Side closure for the lamp head of an optical gauge. It keeps dust in the shop from the lens and lamp, and carries the brightness knob. Positions are given as length from the lens end, then height from the head's foot.

- Frame: 118 mm long, 105 mm high, with an upper rear corner of 8 mm radius.
- M3 threads in the frame's flank: (6, 95), (112, 87), (7, 22).
- The frame's floor is 12 mm thick. Solid metal fills the lower rear corner below a line from (74, 12) to (106, 38).
- A top cover laps this piece's upper edge and allows it 1.5 mm of thickness.
- The knob snaps into an 8.3 mm hole in a 1.5 mm wall, at (43, 49).
- It comes off for lamp service.
- Yearly need: 60.

Nothing here needs a fold, because the top cover closes the upper edge. So it is a flat plate, 1.5 mm thick as both knob and cover require, laser cut from 5052-H32 and anodised.

It runs from 10 mm above the foot to 105 mm, flush with the frame's top, and laps the floor by 2 mm. It ends 1.5 mm short of the frame's rear face. The upper rear corner has a 6.5 mm radius, which keeps it inside the frame's 8 mm rounding.

The lower rear corner is cut off by 40 mm along and 35 mm up. The slanted edge still lies on the solid metal, so no gap opens.

Three 3.4 mm holes take the M3 screws and one of 8.3 mm takes the knob. All are cut in the same pass as the outline, so the piece needs no drilling.

The part in build123d (millimetres):

```python
"""Emitter side."""

from functools import cache
from build123d import *

ADD, CUT = Mode.ADD, Mode.SUBTRACT
CENTRE = [(0, 0)]
CLEAR = {3: 3.4, 4: 4.5, 5: 5.5, 6: 6.6, 8: 9}
SHEET = 1.5
HEAD_WALL = 12
EMITTER_L = 118
EMITTER_H = 105
HEAD_NOSE_R = 8
HOOD_SKIRT = 10
HOOD_CORNER = (40, 35)
DIMMER_AT = (43, 49)


def hood_screws(length, high):
    return [(HEAD_WALL / 2, high - 10), (length - HEAD_WALL / 2, high - 18), (HEAD_WALL / 2 + 1, 22)]


def turned(*profile, mode=ADD, spots=CENTRE, on=Plane.XY):
    """A revolved outline of (diameter, z) corners, at each spot of a plane."""
    with BuildSketch(Plane.XZ) as section:
        Polygon(*[(d / 2, z) for d, z in profile], align=None)
    solid = revolve(section.sketch, Axis.Z, mode=Mode.PRIVATE)
    with Locations(*[on.location * Pos(*spot) for spot in spots]):
        add(solid, mode=mode)


def rod(d, z0, z1, mode=ADD, spots=CENTRE, on=Plane.XY, bore=0):
    turned((bore, z0), (d, z0), (d, z1), (bore, z1), mode=mode, spots=spots, on=on)


def outline(points, plane=Plane.XY, r=0):
    """A sketch through corners; a third number rounds that corner, r all the others."""
    area = sum(a[0] * b[1] - a[1] * b[0] for a, b in zip(points, points[1:] + points[:1]))
    with BuildSketch(plane) as sketch:
        Polygon(*[p[:2] for p in (points if area > 0 else points[::-1])], align=None)
        for p in points:
            if radius := (p[2] if len(p) > 2 else r):
                fillet(sketch.vertices().sort_by_distance((*p[:2], 0))[0], radius)
    return sketch.sketch


def head_skin(length, top):
    """The side view of a head's covers, cut away at the gusset and rounded inside the frame's nose."""
    end, (run, rise) = length - SHEET, HOOD_CORNER
    return [(0, HOOD_SKIRT), (end - run, HOOD_SKIRT), (end, HOOD_SKIRT + rise), (end, top, HEAD_NOSE_R - SHEET), (0, top)]


def head_cheek(length, high):
    extrude(outline(head_skin(length, high)), SHEET)
    rod(CLEAR[3], 0, SHEET, CUT, hood_screws(length, high))


@cache
def make_emitter_side():
    with BuildPart() as side:
        head_cheek(EMITTER_L, EMITTER_H)
        rod(8.3, 0, SHEET, CUT, [DIMMER_AT])
    return side.part


result = make_emitter_side()
```
